1,000 a year, four to a machine.

- Job: limits how far the floating hood of a barn robot can move at each of its rubber mounts. It must stop the hood after about 18 mm in any sideways direction, and after 3 mm downward.
- Datum: the centre of the mount, on top of the steel cap that it stands on. The cap is 84 mm in diameter and can be welded to. It has a 6 mm drain hole 26 mm from the centre.
- On the mount lies a steel disc, 30 mm in diameter, from 28 to 40.7 mm above the cap. It moves with the hood.
- The hood's flat foot lies on the disc, 40.7 mm above the cap.
- A bolt hangs from the foot, 66 mm from the centre, 18.5 mm across its corners and 16 mm across its flats. It moves with the hood, and its head reaches down to 20.7 mm above the cap. Its nut, of the same width, lies under the foot and reaches down to 35.7 mm.
- Load: in a collision, up to 1,770 N sideways on one stop.
- Damp, dirty air.

A plain ring round the mount stops the disc in every direction, so a slice of standard tube is enough: S235, 76.2 mm outside with a 4.76 mm wall, sawn and welded to the cap.

The bore is 66.7 mm, so the 30 mm disc travels 18.3 mm before it touches. The outside is just as tight. At full travel the hanging bolt's corner comes to 66 − 9.2 − 18.3 = 38.5 mm from the centre, and the tube ends at 38.1. That 0.4 mm is not enough: a tube may be 1% over size, or 0.8 mm, and then the bolt strikes before the disc does. So the designer of the hood's foot is asked to have the bolt's head and its nut tightened with a flat toward the ring, which leaves 66 − 8 − 18.3 − 38.1 = 1.6 mm. An over-size tube comes 0.4 mm nearer to the bolt and lets the disc go 0.4 mm further, and 0.8 mm is still left. The ring itself stays plain.

Its height is 37.7 mm. That leaves 3 mm under the hood's foot, and the disc still meets the ring over 9.7 mm.

If its whole height shares the load, 1,770 N bends the ring with 0.24 × 1,770 × 36 = 15,300 N mm. On a section of 142 mm³ that is 108 MPa. But the disc presses on the top 9.7 mm only. If just that band and as much again below it bend, the section is 73 mm³ and the stress 210 MPa, still under the 235 MPa at which S235 yields. The cap's drain hole lies inside the bore, so water gets out.

CAD program (CadQuery, mm):

```python
"""Stop ring."""

import cadquery as cq

PLATE_5 = 4.76
PLATE_13 = 12.7
MOUNT_FREE = 30
MOUNT_SAG = 2
MOUNT_HIGH = MOUNT_FREE - MOUNT_SAG  # under the hood's weight
FOOT_LOW = MOUNT_HIGH + PLATE_13  # from the cap, over mount and stop disc, to the foot of a hood bracket
HOOD_DROP = 3
STOP_RING, STOP_RING_WALL = 76.2, PLATE_5  # tube 3 x 3/16 in; the hanging bolt's head and nut must turn a flat toward it
STOP_RING_HIGH = FOOT_LOW - HOOD_DROP

result = (
    cq.Workplane("XY")
    .circle(STOP_RING / 2)
    .circle(STOP_RING / 2 - STOP_RING_WALL)
    .extrude(STOP_RING_HIGH)
)
```
